Behind five lidded baths in a solvent bench stands a wall that lets vapour into the exhaust and keeps it from the robot's drives. Work in mm from the cabinet's middle (x) and the floor (z).

The wall meets side liners at x = ±825.5, the deck's top at z = 915.9 and a ceiling whose top is at z = 1,593. The exhaust way behind it ends at z = 1,198; the robot's room lies above that. Its air leaves only down a slot in the ceiling, toward the baths. Bath rims are at z = 972, with middles at x = −575, −295, −15, 265 and 615. An open lid stands upright between its bath and the wall, its lower edge at z = 1,017, or 972 at the last bath. Up to about 1,200 m³/h passes through.

A 12.7 fire pipe passes through at x = −785, z = 1,576.5. Detector cables pass in grommets for 12 mm holes at (−789, 1,492), (−775, 1,509) and (789, 1,492). Beside them the detectors' brackets, turned 40° down, are welded to the wall's front at x = ±770, z = 1,490. Expect stripper and alcohol vapour. One per bench, 12 a year.

Vapour should leave close to the rims, and none may reach the robot. All the louvres therefore lie below z = 1,198, where the exhaust way ends, and the sheet above has only the pipe and cable holes.

Each bath has five slots of 200 × 12 mm, 35 mm apart. The lowest edge is at z = 990, 18 mm over the rims, and the highest at 1,142. The 25 slots open 25 × 2,369 = 59,200 mm². At 1,200 m³/h the air passes at 0.333 / 0.0592 = 5.6 m/s. Webs of 23 mm remain between the rows. An open lid screens the slots behind it, so vapour must pass under or round it; smoke on the first bench has to show that it does.

The wall is a flat 1,650 × 677 mm sheet of 1.52 mm 304, which bears the vapours. Deck, liners and ceiling hold all four edges, so it needs no folds. The space between the liners is 1,651 mm wide, and a sheet of that full width would jam; at 1,650 mm this one leaves 0.5 mm a side for the weld to close. The ceiling, which is welded to it before both are lowered in, still has the full 1,651 mm and would jam in its turn: its designer is asked to bring it down to 1,650 mm too. One laser program cuts outline, slots and holes, with no tooling for 12 a year.

The pipe's hole is 12.9 mm, which leaves 0.1 mm all round. While the exhaust runs, what leaks there or past the cables is clean air from the robot's room.

The model, in CadQuery:

```python
"""Process wall. Back wall of the process room; the louvres behind the tanks lead into the exhaust hood.
Drawn flat: x from the cabinet's middle, y up from the deck's top (z = 915.9 over the floor), the front face on z = 0."""

import math

import cadquery as cq

SKIN = 1.52
TANK_T = 1.9
TUBE = 38
FIT = 0.2  # the pipe's hole over the pipe's diameter
PLAY = 0.5  # between the sheet and the liner, each side; the weld closes it
LINE_D = 12.7
WIDTH = 1730
DECK_Z = 914
LINTEL_Z = 1593
INNER = WIDTH / 2 - TUBE
SPAN = 2 * INNER
DECK_TOP = DECK_Z + TANK_T
TANK_PITCH = 280
DRYER_X = 615
TANK_X = tuple(-575 + k * TANK_PITCH for k in range(4))  # ultrasonic, megasonic, alcohol 1, alcohol 2
STATIONS = (*TANK_X, DRYER_X)
DETECTOR_AT = (770, 505, 1490)
DETECTOR_DIP = 40
DETECTOR_LEADS = ((-11, -16), (11, -16))  # across the bracket, and from its face
NOZZLE_FOOT = 15
CO2_ROOM = (-785, LINTEL_Z - SKIN - NOZZLE_FOOT)
LEAD_HOLE = 12


def row(pitch, count, middle=0):
    return [middle + pitch * (k - (count - 1) / 2) for k in range(count)]


def seen_from(origin, places):
    return [(x - origin[0], y - origin[1]) for x, y in places]


def on_wall(s, places):
    """Where places on the foot of a flame detector's bracket lie on the process wall: x and z."""
    c, d = math.cos(math.radians(DETECTOR_DIP)), math.sin(math.radians(DETECTOR_DIP))
    turned_down = [(out * c - s * across * d, -out * d - s * across * c) for across, out in places]
    return [(s * (DETECTOR_AT[0] - x), DETECTOR_AT[2] + y) for x, y in turned_down]


DETECTOR_GROMMETS = on_wall(-1, DETECTOR_LEADS) + on_wall(1, DETECTOR_LEADS[1:])

height = LINTEL_Z - DECK_TOP

result = (
    cq.Workplane("XY")
    .tag("wall")
    .center(0, height / 2)
    .rect(SPAN - 2 * (SKIN + PLAY), height)
    .extrude(-SKIN)
    .workplaneFromTagged("wall")
    .pushPoints([(x, z) for x in STATIONS for z in row(35, 5, 150)])
    .slot2D(200, 12)
    .cutThruAll()
    .workplaneFromTagged("wall")
    .pushPoints(seen_from((0, DECK_TOP), [CO2_ROOM]))
    .hole(LINE_D + FIT)
    .workplaneFromTagged("wall")
    .pushPoints(seen_from((0, DECK_TOP), DETECTOR_GROMMETS))
    .hole(LEAD_HOLE)
)
```
